A thin aluminium tube guides six cables and air lines through a robot's roll axis. At its free end the bundle, 13.5 mm across, bends away and twists by ±190° as the forearm rolls. The bare edge would cut it, so please design something to cover that edge.

The tube is 18 mm outside and 16.4 mm inside. Its end has a diamond knurl, about 18.3 mm over the crests, and a 0.5 mm chamfer outside, which leaves 0.3 mm of the wall flat. A motor mount surrounds it with an opening of 13.5 mm radius about the same axis, and the tube turns within it. The piece goes on after the tube is in place, by hand pressure or a light press, and must stay on when the elbow is hot. Need: 1,200 a year.

Lines slide over this edge at every roll, so I use acetal, which is slippery and gentler on them than metal. It is a small plain ring, so turning it from rod is enough at 1,200 a year and needs no mould.

A socket 5 mm deep goes over the tube. It is bored to 17.9 mm, 0.4 mm less than the knurl's crests, which stretches the ring by about 2%. The crests bite in, so the grip doesn't depend on friction alone when the acetal warms and softens.

Inside, a step bears on the tube's end and continues its 16.4 mm bore without a ledge. The step's inner corner is left sharp: even a 0.3 mm lead-in would open the ring to 17 mm there, just where the flat of the tube's end stops, and leave the tube's inner edge bare to the lines. The bore then flares in two slopes over the last 3 mm, to 21 mm with the lead-in at its mouth, and carries the lines round the bend. The outside is 23 mm, which leaves 2 mm all round to the motor mount.

The model, in OpenSCAD:

```openscad
// Tube mouth.

$fn = 96;

LEAD = 0.5;  // lead-in chamfer

J4_UNIT_BORE = 19;
J4_TUBE_D = J4_UNIT_BORE - 1;
J4_TUBE_INSIDE = 16.4;

// a ring on the tube's free end, which the harness slides over
MOUTH_D = 23;
MOUTH_GRIP = 5;
MOUTH_FLARE = 3;

mouth_r = MOUTH_D / 2;
grip_r = (J4_TUBE_D - 0.1) / 2;
flare_top = [(MOUTH_D - 3) / 2, MOUTH_FLARE];
flare_middle = [(J4_TUBE_INSIDE + 1) / 2, MOUTH_FLARE / 2];

// The point at a distance from p on the way to q.
function toward(p, q, distance) = p + distance * (q - p) / norm(q - p);

module mouth() {
    rotate_extrude()
        polygon([
            // outside
            [mouth_r - LEAD, -MOUTH_GRIP],
            [mouth_r, -MOUTH_GRIP + LEAD],
            [mouth_r, MOUTH_FLARE - LEAD],
            [mouth_r - LEAD, MOUTH_FLARE],
            // flare
            flare_top + [LEAD, 0],
            toward(flare_top, flare_middle, LEAD),
            flare_middle,
            // the sharp step covers the tube's end
            [J4_TUBE_INSIDE / 2, 0],
            [grip_r, 0],
            // grip
            [grip_r, -MOUTH_GRIP + LEAD],
            [grip_r + LEAD, -MOUTH_GRIP]
        ]);
}

mouth();
```
